All cables from the controller enter a robot arm's base through one removable plate, which carries three bulkhead sockets and keeps out oil mist to IP54; 1,500 are needed a year. It closes an opening 184 mm wide and 104 high in a seat 220 × 148, held by four M5 screws at 198 × 126 about the same centre, over a foam gasket that 9 mm spacers round the screws hold at 4 mm. Each socket has a body of 34 × 80 mm that passes through the plate, a flange of 43 × 113 with four M4 screws at 32 × 103, and locking levers 57 mm across that are worked by hand from above and below.

The plate has to stay flat over a foam gasket and hold twelve small screws without nuts behind it. I cut it from 4 mm S355 by laser: M4 threads tapped straight into it get a full diameter of engagement, and no bending or welding is needed.

The outline is 214 × 142 mm with 6 mm corners, 3 mm inside the seat all round. The sockets stand in a row at 72 mm pitch. That leaves 15 mm between neighbouring levers, which is less than a finger's width, but they are worked from above and below, so no finger has to go between them. The outer cut-outs still end 2.5 mm inside the opening. Each cut-out is 35 × 82, which gives the body 0.5 mm a side across and 1 mm in height. The M5 holes are 5.5 mm.

The plate is powder coated, with threads and screw seats masked so that the screws clamp on bare metal.

CAD program (FreeCAD, mm):

```python
"""Connector plate."""

import FreeCAD as App
import Part
from FreeCAD import Vector

CLEAR = {3: 3.4, 4: 4.5, 5: 5.5, 6: 6.6, 8: 9, 10: 11, 12: 13.5, 16: 17.5, 20: 22}


def corners(w, h):
    return [(u * w / 2, v * h / 2) for u, v in ((1, 1), (-1, 1), (-1, -1), (1, -1))]


BOX_W = 220
DOOR_H = 148
DOOR_SCREWS = corners(198, 126)


def clear(spots, m):
    return [(*s, CLEAR[m]) for s in spots]


DOOR_T = 4
SOCKETS, SOCKET_CUT, SOCKET_SCREWS = [(72 * k, 0) for k in (-1, 0, 1)], (35, 82), corners(32, 103)  # bulkhead housings of size 16 B: two for power, one for signals


def slab(u, v, w, h, r):
    """A plate centred on (u, v), its upright edges rounded."""
    box = Part.makeBox(w, h, DOOR_T, Vector(u - w / 2, v - h / 2, 0))
    upright = [e for e in box.Edges if e.BoundBox.ZLength > DOOR_T / 2]
    return box.makeFillet(r, upright)


holes = clear(DOOR_SCREWS, 5)
taps = [(su + u, sv + v, 4) for su, sv in SOCKETS for u, v in SOCKET_SCREWS]

windows = [slab(su, sv, *SOCKET_CUT, 2) for su, sv in SOCKETS]
drills = [Part.makeCylinder(d / 2, DOOR_T + 2, Vector(u, v, -1)) for u, v, d in holes + taps]

result = slab(0, 0, BOX_W - 6, DOOR_H - 6, 6).cut(windows + drills)
Part.show(result)
```
